Each wing of a vertical take-off drone carries a boom with a lift rotor at either end. This piece, 120 a year, hangs the boom on the wing's two spars. Datum: the main spar's centre; distances along and square to the boom's tube, in mm.

- Main spar 30 diameter; rear spar 14 diameter, 123 aft and 8 down. Both are bonded.
- A torque tube, 33 diameter, comes over the main spar from the root and is bonded to the rib's inboard face.
- A block in the wing's nose is bonded over the rib's front end, which stops 72 ahead.
- The boom tube's flat top lies 26 down. Two M5 bolts come up through it, 51 ahead and 151 aft, and reach 13.5 past its top.
- Two 16 diameter motor plugs stand on the tube at 56 and 83 aft, up to 4 below the datum, their leads leaving sideways.
- The aileron servo's three thin leads run outboard between these plugs, 69 aft and 7 down.
- Inside of the wing skins: 14 up and 16 down at 72 ahead; 21 up and 18 down at the datum; 6 down and 19 down at 151 aft.
- One rotor alone at full thrust: 86 N, 516 aft or 456 ahead.

One rear rotor alone pushes the rear foot up with 86 × 567 / 202 = 241 N, while the front bolt pulls. That, and threads for the bolts, call for metal: 6061-T6 plate, 10 mm thick, milled in one set-up. The bolt holes are drilled and tapped from the edge in a jig, with 2.5 mm of wall on each side.

The outline fills the wing's section and bonds to both skins. Two feet, 22 mm wide, reach down to the tube, with 3.5 mm fillets that a cutter can leave. Bolt engagement is 13.5 mm, 2.7 diameters.

A 74 mm wide recess clears the motor plugs and the servo's leads, and sets the weakest web, about 10 mm deep. If all the load went on to the main spar, it would see 13.5 N·m, or about 75 MPa. Under the main spar 2.9 mm is left. A 40 × 16 mm slot in the nose also lets the front tap run out.

CAD program (build123d, mm):

```python
"""Boom rib. y runs aft along the boom's tube, z up, and x = 0 is the rib's middle plane. The main spar's centre lies at y = 112.4, z = 4.6."""

import math
from collections import namedtuple
from functools import cache
from build123d import *

INCIDENCE = 3
WING = Rot(-INCIDENCE, 0, 0)
SEAM = 0.09  # glue line round a spar, and half the glue line under a skin
SKIN = 1.0
WING_ROOM = SKIN + 2 * SEAM
ROOT_X = 128
KINK_X = 470
PANEL_END = 1545
THICK, CAMBER = 0.135, 0.04
WING_PLAN = [(ROOT_X, 0, 318), (KINK_X, 10, 306), (PANEL_END, 93, 190)]  # x, leading edge, chord
Wedge = namedtuple("Wedge", "chord half middle edge")  # the straight rear part of a section
AILERON_WEDGE = Wedge(50, 7.5, 5.5, 1.1)
Tube = namedtuple("Tube", "y z outer inner start end")
MAIN_SPAR = Tube(112, 10.5, 30, 28, ROOT_X, 838)
REAR_SPAR = Tube(235, 8.5, 14, 12, ROOT_X, 450)
SINK_Y = 178
BOOM_X = 442
BOOM_Z = -34
BOOM_TUBE = 25
TUBE_TOP = BOOM_Z + BOOM_TUBE / 2
BOOM_BOLT_YS = (61, 263)
BOOM_RIB_THICK, BOOM_FOOT = 10, 22
BOOM_RIB_NOSE = 40
CUT = Mode.SUBTRACT


def row_at(rows, x):
    """The row at x, on straight lines between the given ones and past their ends."""
    a, b = next(((a, b) for a, b in zip(rows, rows[1:]) if x <= b[0]), rows[-2:])
    return [u + (v - u) * (x - a[0]) / (b[0] - a[0]) for u, v in zip(a, b)]


FOIL_SHARES = (0, 0.01, 0.04, 0.1, 0.2, 0.35, 0.52, 0.74, 1)


def foil_side(lead, chord, thick, camber, wedge, way, wall=0, seam=0):
    """One side of a four-digit aerofoil: its curve to the hinge line, that curve's end, and the end of the straight wedge."""
    front, heights = chord - wedge.chord, []
    for share in FOIL_SHARES:
        s = share * front / chord
        depth = 5 * thick * (0.2969 * s**0.5 - 0.126 * s - 0.3516 * s**2 + 0.2843 * s**3 - 0.1015 * s**4)
        line = camber * (s * (0.8 - s) / 0.16 if s < 0.4 else (0.2 + s * (0.8 - s)) / 0.36)
        heights.append((line + way * depth) * chord)
    miss = wedge.middle + way * wedge.half - heights[-1]
    points = [Vector(0, lead + share * front, z + miss * share**3 if share else way * seam) for share, z in zip(FOIL_SHARES, heights)]
    edge, steps = Vector(0, lead + chord, way * wedge.edge), [math.sqrt(share) for share in FOIL_SHARES]
    slope = (edge - points[-1]).normalized()
    spline = lambda p: Edge.make_spline(p, [Vector(0, 0.05, way) * abs(p[1].Z) / steps[1], slope * 2 * front], parameters=steps, scale=False)
    if wall:
        curve = spline(points)
        normals = [Vector(0, -1, 0), *(Vector(way, 0, 0).cross(curve.tangent_at(p)) for p in points[1:])]
        points, edge = [p - n * wall for p, n in zip(points, normals)], edge - Vector(0, 0, way * wall)
    return spline(points), points[-1], edge


def foil(x, lead, chord, thick, camber, wedge, wall=0, height=0, roll=0):
    """A closed aerofoil section across x; with a wall, the room inside it, which stops short of the trailing edge."""
    (top, a, b), (bottom, d, c) = (foil_side(lead, chord, thick, camber, wedge, way, wall) for way in (1, -1))
    if wall > 0:
        reach = min(0.7, 0.8 * (a.Z - d.Z) / (a.Z - d.Z - b.Z + c.Z))
        b, c = a + (b - a) * reach, d + (c - d) * reach
    return Wire([top, Edge.make_line(a, b), Edge.make_line(b, c), Edge.make_line(c, d), bottom]).moved(Pos(x, 0, height) * Rot(0, -roll, 0))


def wing_foil(x, wall=0):
    return foil(*row_at(WING_PLAN, x), THICK, CAMBER, AILERON_WEDGE, wall)


@cache
def wing(wall=0, past=0):
    return Solid.make_loft([wing_foil(x, wall) for x in (ROOT_X - past, KINK_X, PANEL_END + past)], ruled=True)


def slab(x0, x1, y0, y1, z0, z1):
    """A block between limits."""
    return Solid.make_box(abs(x1 - x0), abs(y1 - y0), abs(z1 - z0), Plane((min(x0, x1), min(y0, y1), min(z0, z1))))


def rod(at, d, low, high):
    """A cylinder on the z axis of a place."""
    return Solid.make_cylinder(d / 2, high - low, Plane((0, 0, low))).moved(at)


def along(tube):
    """The axis of a spanwise tube, as the z axis of a place."""
    return Pos(0, tube.y, tube.z) * Rot(0, 90, 0)


def slice_of(solid, plane):
    """A body's section, in the plane's own coordinates."""
    return plane.to_local_coords(Face.make_rect(3000, 3000, plane).intersect(solid).faces()[0])


def rib_outline(room, x, thickness):
    """The section that a rib at x fits, taken at its outboard face."""
    return slice_of(room, Plane.YZ.offset(x + thickness / 2))


def boom_rib_section():
    """The boom rib seen from the side, in the airframe."""
    outline = Rot(0, 0, -INCIDENCE) * rib_outline(wing(WING_ROOM), BOOM_X, BOOM_RIB_THICK)
    with BuildSketch() as section:
        add(outline)
        with Locations((BOOM_BOLT_YS[1] + BOOM_FOOT / 2, 0)):
            Rectangle(100, 100, align=(Align.MIN, Align.CENTER), mode=CUT)
        with Locations((BOOM_RIB_NOSE, 0)):
            Rectangle(100, 100, align=(Align.MAX, Align.CENTER), mode=CUT)
        with Locations(*[(y, TUBE_TOP) for y in BOOM_BOLT_YS]):
            Rectangle(BOOM_FOOT, 12, align=(Align.CENTER, Align.MIN))
        fillet(section.vertices().filter_by(lambda v: TUBE_TOP + 1 < v.Y < TUBE_TOP + 11 and v.X < BOOM_BOLT_YS[1] and min(abs(abs(v.X - y) - BOOM_FOOT / 2) for y in BOOM_BOLT_YS) < 0.01), 3.5)
        with Locations((SINK_Y, 2)):
            RectangleRounded(74, 40, 8, align=(Align.CENTER, Align.MAX), mode=CUT)
        for tube in (MAIN_SPAR, REAR_SPAR):
            with Locations(tuple((WING * along(tube)).position)[1:]):
                Circle(tube.outer / 2 + SEAM, mode=CUT)
        with Locations((70, 9)):
            SlotOverall(40, 16, mode=CUT)
    return section.sketch


# Ties both spars to the boom's tube
with BuildPart() as rib:
    with BuildSketch(Plane.YZ):
        add(boom_rib_section())
    extrude(amount=BOOM_RIB_THICK / 2, both=True)
    add([rod(Pos(0, y, TUBE_TOP), 5, -1, 30) & slab(-9, 9, 0, 300, -30, 5) for y in BOOM_BOLT_YS], mode=CUT)  # M5

result = rib.part
```
